A small winch reports its two end positions when a grounded steel pin touches a wire. Design that wire; one shape serves both ends.

Take the winch axis and the board's outer face as datums.

- The pin is 0.81 mm across and travels on a 2.4 mm radius.
- The wire is soldered into a 0.3 mm hole at 5.3 mm radius, through a 0.8 mm board. The hole stands 12° beyond the pin's centre at first touch.
- After that touch the pin may run on by 11° before a hard stop. The wire must spring back from this every time.
- A gear turns above, with its face at 2.3 mm. The winch's stem has a radius of 0.98 mm and must not be touched.

Current is a logic signal only. Two wires per robot make 24 a year.

Overtravel decides this part: 11° at 2.4 mm radius pushes the wire 0.46 mm sideways, and it may take no set. A straight stub across so short a gap would be too stiff, so the wire stands up from the board and then turns toward the axis. The upright leg twists while the arm bends.

I use 0.2 mm spring steel, bent once through 90° at 0.8 mm radius. The arm lies 1.9 mm above the board, which leaves 0.3 mm under the gear. It ends at 1.6 mm radius, well past the pin's centre and 0.6 mm short of the stem.

At full overtravel I estimate 0.28 N and about 1,000 MPa. Hard-drawn wire of this size carries roughly twice that. The wire is tinned, for soldering and for a sound contact.

CAD program (CadQuery, mm):

```python
"""Position wire. The origin is the hole's centre on the board's inner face, 0.8 mm below the outer one; +x points out through the board, +y to the winch axis."""

import cadquery as cq

CONTACT_D = 0.2
POSITION_WIRE = [("FEED", 1.9), ("BEND", 90, 0.8), ("FEED", 2.9)]  # it twists as well as bends

(_, foot), (_, _, radius), (_, arm) = POSITION_WIRE
diameter = CONTACT_D

path = (
    cq.Workplane("XY")
    .moveTo(0, 0)
    .lineTo(foot, 0)
    .tangentArcPoint((foot + radius, radius), relative=False)
    .lineTo(foot + radius, radius + arm)
)
wire = cq.Workplane("YZ").circle(diameter / 2).sweep(path)

result = wire
```
